Between the left cupboard and the open middle bay of a TV stand, this upright carries half of a 30 kg television and one side of a shelf with an 8 kg player; 10,000 are needed a year. It fills 306 mm between top and bottom and 424 mm from the case front to a 3 mm back. Measured from the front edge and mid-height, cam bolts come down from the top at 84, 212 and 340 mm, 7.5 mm from the cupboard face, for 15 mm cams 34 mm below the edge; 6 mm dowels enter 22 mm at 52 and 372 mm, above and below; 5x50 screws come up through the 22 mm bottom at 84 and 340 mm; 3.5x19 screws come through the back at heights of ±64; and the shelf rests on 5x20 pins at 37 and 357 mm, at three heights 32 mm apart.

The weight is small for a board on edge, so the fittings set the thickness. In 15 mm MDF the cam bolt axis, 7.5 mm from the cupboard face, falls at mid-thickness, and the screws from below and behind go into the middle of the edge too.

The cam pockets open toward the cupboard, where the door hides them. They are 12 mm deep and leave 3 mm, so the face toward the open bay shows only the pin holes. Those are 5 mm across and 10 mm deep, half a pin's length, and leave 5 mm.

The board is sawn, bored from both faces on the router, and bored in a jig along three edges. With cams on one face, and only along the top, it can't be turned upside down to serve on the right. Nor can it be turned front to back: the back screws enter the rear edge only, and the pins stand 37 mm from the front but 67 mm from the rear. So it is handed: the right divider has to be its mirror image.

The model, in CadQuery:

```python
"""Left divider. The cams face the cupboard, the shelf pins the open bay.

The board lies flat, cupboard face up at z = 0, with its top edge toward +Y.
The origin is at mid-height and mid-depth; the front edge is at x = +212.
"""

import cadquery as cq

DEPTH = 457
CASE_H = 350
DECK_T = 22
DIVIDER_T = 15
BACK_T = 3
BACK_INSET = 10
DOOR_T, DOOR_GAP = 18, 2
CAM_D, CAM_DEPTH, CAM_AXIS, CAM_EDGE, CAM_BORE, CAM_ROW = 15, 12, 7.5, 34, 8, (-128, 0, 128)
CASE_DOWEL_D, DOWEL_L, DOWEL_IN_DECK, DOWEL_ROW = 6, 30, 8, (-160, 160)
HOLE_SPARE = 1  # depth under a dowel or screw
PIN_D, PIN_L, PIN_EDGE, PIN_PITCH, SYSTEM_PITCH = 5, 20, 37, 320, 32
DIVIDER_SCREW_L, DIVIDER_SCREW_PILOT = 50, 3.5
BACK_SCREW_L, BACK_SCREW_PILOT = 19, 2.5
DIVIDER_SCREWS = CAM_ROW[::2]
BACK_SCREWS = (-64, 64)
CASE_D = DEPTH - DOOR_T - DOOR_GAP
INNER_H = CASE_H - 2 * DECK_T
INNER_D = CASE_D - BACK_INSET - BACK_T
INNER_Y = (INNER_D - CASE_D) / 2
PIN_Y = (PIN_PITCH - CASE_D) / 2 + PIN_EDGE


def row(places):
    return [(x, 0) for x in places]


divider = cq.Workplane("XY", origin=(0, 0, -DIVIDER_T)).box(
    INNER_D, INNER_H, DIVIDER_T, centered=(True, True, False)
)

# cam pockets
divider = (
    divider.faces(">Z")
    .workplane(origin=(0, INNER_H / 2 - CAM_EDGE, 0))
    .pushPoints(row(CAM_ROW))
    .hole(CAM_D, CAM_DEPTH)
)

# cam bolt bores
divider = (
    divider.faces(">Y")
    .workplane(origin=(0, 0, -CAM_AXIS))
    .pushPoints(row(CAM_ROW))
    .hole(CAM_BORE, CAM_EDGE)
)

# dowel holes
for edge in ("<Y", ">Y"):
    divider = (
        divider.faces(edge)
        .workplane(origin=(0, 0, -CAM_AXIS))
        .pushPoints(row(DOWEL_ROW))
        .hole(CASE_DOWEL_D, DOWEL_L - DOWEL_IN_DECK + HOLE_SPARE)
    )

# shelf pin holes
divider = (
    divider.faces("<Z")
    .workplane(origin=(INNER_Y - PIN_Y, 0, 0))
    .rarray(PIN_PITCH, SYSTEM_PITCH, 2, 3)
    .hole(PIN_D, PIN_L / 2)
)

# divider screw pilots
divider = (
    divider.faces("<Y")
    .workplane(origin=(0, 0, -CAM_AXIS))
    .pushPoints(row(DIVIDER_SCREWS))
    .hole(DIVIDER_SCREW_PILOT, DIVIDER_SCREW_L - DECK_T + HOLE_SPARE)
)

# back screw pilots
divider = (
    divider.faces("<X")
    .workplane(origin=(0, 0, -DIVIDER_T / 2))
    .pushPoints(row(BACK_SCREWS))
    .hole(BACK_SCREW_PILOT, BACK_SCREW_L - BACK_T + HOLE_SPARE)
)

result = divider
```
